- Cover and heat sink of a motor controller on a drone's arm, in the propeller's downwash. 12,000 a year (four each).
- Datum: middle of its seat on a plastic tray; x toward the motor, z up.
- Seat: 124 x 56 mm. 2.9 mm tapping screws at x = -8 and +55, y = ±32.
- Inside: a potted board, glued to this cover, 114 x 46 mm at z = 6 to 8. Six rows of transistors at x = -30 to +45, 15 mm apart, 6 to 18 mm either side of centre, tops at z = 11.5.
- Three 6 mm leads leave at the +x end, y = 0 and ±11, axes at z = 0.2.
- A lamp cap 25 mm high butts at x = -62; the motor's guard begins at x = +66.
- 2.2 kW passes through; allow 2 %, 45 W, as heat.
- Spray, rain, hose-down.

Heat has to go from the transistors through a thin roof into fins. I forge the shell in 6061-T6 and mill the fins, since gaps 4 mm wide and 12 mm deep are too slender to forge.

The roof's underside lies at z = 11.5, where the transistors touch it, and 2.5 mm of metal remains under the gaps. Fifteen deep gaps run across the arm between 2.4 mm fins, which gives about 0.019 m² of fin face. The temperature at 45 W has to be tested.

The deep gaps go on until the roof touches all six rows. Beyond them, toward x = -62, it rises into a hump with grooves only 2.5 mm deep and a hollow beneath, which ends at x = -40.5. With ten deep gaps the hollow would reach to x = -8.5, and the transistor rows at x = -30 and -15 would lie under it, 9.5 mm from the metal. These four transistors, 10 x 12 mm each, make a third of the heat, 15 W. Even with the hollow full of compound at 1 W/mK, and the heat spreading at 45° as it rises, each would have about 29 K/W above it, and its 3.75 W would take about 110 K to reach the metal.

A notch 3.5 mm high lets the three leads out at the seat. Four lugs, 4 mm thick, take the screws outside the cavity, so no screw hole leads inside.

CAD program (FreeCAD, mm):

```python
"""Controller case. Deep fins over all six rows of transistors, a ribbed hump beyond them.
The middle of the seat, the brief's datum, lies at x = -150, z = 36."""

import FreeCAD as App
import Part
from FreeCAD import Vector
from math import radians, tan

SIDES = (1, -1)
SLIM_DRAFT = 2
ESC_X = -150
ESC_L = 124
ESC_W = 56
ESC_Z = 36
ESC_ROOF = 50
FIN_TOP = 62
FINS = 19
CASE_SCREWS = [(ESC_X + x, s * 32) for x in (-8, 55) for s in SIDES]


def oblong(x0, x1, y0, y1, z, radius):
    """A rectangular wire with rounded corners at height z."""
    corners = [(x1 - radius, y0 + radius, 270), (x1 - radius, y1 - radius, 0),
               (x0 + radius, y1 - radius, 90), (x0 + radius, y0 + radius, 180)]
    arcs = [Part.makeCircle(radius, Vector(x, y, z), Vector(0, 0, 1), a, a + 90) for x, y, a in corners]
    edges = []
    for arc, following in zip(arcs, arcs[1:] + arcs[:1]):
        edges += [arc, Part.makeLine(arc.Vertexes[-1].Point, following.Vertexes[0].Point)]
    return Part.Wire(edges)


def pad(x0, x1, y0, y1, z0, z1, draft, radius=0):
    """An oblong extruded from z0 to z1, narrowing toward z1 by the draft."""
    y0, y1 = min(y0, y1), max(y0, y1)
    d = (z1 - z0) * tan(radians(draft))
    if radius:
        return Part.makeLoft([oblong(x0, x1, y0, y1, z0, radius),
                              oblong(x0 + d, x1 - d, y0 + d, y1 - d, z1, radius - d)], True, True)
    # a wedge narrows along y, so it is stood up about x
    wedge = Part.makeWedge(x0, z0, -y1, -y1 + d, x0 + d, x1, z1, -y0, -y0 - d, x1 - d)
    return wedge.rotated(Vector(0, 0, 0), Vector(1, 0, 0), 90)


def block(x0, x1, y0, y1, z0, z1):
    return Part.makeBox(x1 - x0, y1 - y0, z1 - z0, Vector(x0, y0, z0))


ESC_IN, ESC_OUT = ESC_X - ESC_L / 2, ESC_X + ESC_L / 2


def phase_notch(z0, z1):
    return pad(ESC_OUT - 6, ESC_OUT + 4, -16, 16, z0, z1, 5)


CONTROLLER_CASE_HOLES = [Part.makeCylinder(3.3 / 2, 4.2, Vector(x, y, ESC_Z)) for x, y in CASE_SCREWS]
FIN_PITCH, FIN_GAP, DEEP_GAPS, RIB_DEPTH = 6.4, 4, 15, 2.5  # the hollow starts where the deep gaps end, clear of the transistors
FIN_GAPS = [(ESC_OUT - 6.5 - k * FIN_PITCH, FIN_TOP - ESC_ROOF if k < DEEP_GAPS else RIB_DEPTH) for k in range(FINS - 1)]  # place, depth


def controller_lug(x, y):
    return pad(x - 4.5, x + 4.5, y * 0.8, y * 1.13, ESC_Z, ESC_Z + 4, 3, 3)


half = ESC_W / 2
part = pad(ESC_IN, ESC_OUT, -half, half, ESC_Z, FIN_TOP, SLIM_DRAFT, 4)
ribs = [x - FIN_PITCH / 2 for x, _ in FIN_GAPS[:-1]]  # the fins run on down the flanks
part = part.multiFuse([pad(x - 1.8, x + 1.8, -half - 1.2, half + 1.2, ESC_Z, FIN_TOP - 4, SLIM_DRAFT) for x in ribs]).removeSplitter()

section = [(half + 9, ESC_Z), (half - 5, FIN_TOP), (5 - half, FIN_TOP), (-half - 9, ESC_Z), (half + 9, ESC_Z)]
envelope = Part.Face(Part.makePolygon([Vector(ESC_IN - 1, y, z) for y, z in section])).extrude(Vector(ESC_L + 2, 0, 0))
part = part.common(envelope)

part = part.multiFuse([controller_lug(*at) for at in CASE_SCREWS]).removeSplitter()
part = part.cut(pad(ESC_IN + 2.5, ESC_OUT - 2.5, 2.5 - half, half - 2.5, ESC_Z, ESC_ROOF - 2.5, 3, 2))
part = part.cut(pad(ESC_IN + 3.6, FIN_GAPS[DEEP_GAPS][0], 4.5 - half, half - 4.5, ESC_ROOF - 2.5, FIN_TOP - 5, 8, 3))
part = part.cut(phase_notch(ESC_Z, ESC_Z + 3.5))
part = part.cut([block(x - FIN_GAP / 2, x + FIN_GAP / 2, -half - 2, half + 2, FIN_TOP - depth, FIN_TOP) for x, depth in FIN_GAPS])
part = part.cut(CONTROLLER_CASE_HOLES)

result = part.removeSplitter()
Part.show(result)
```
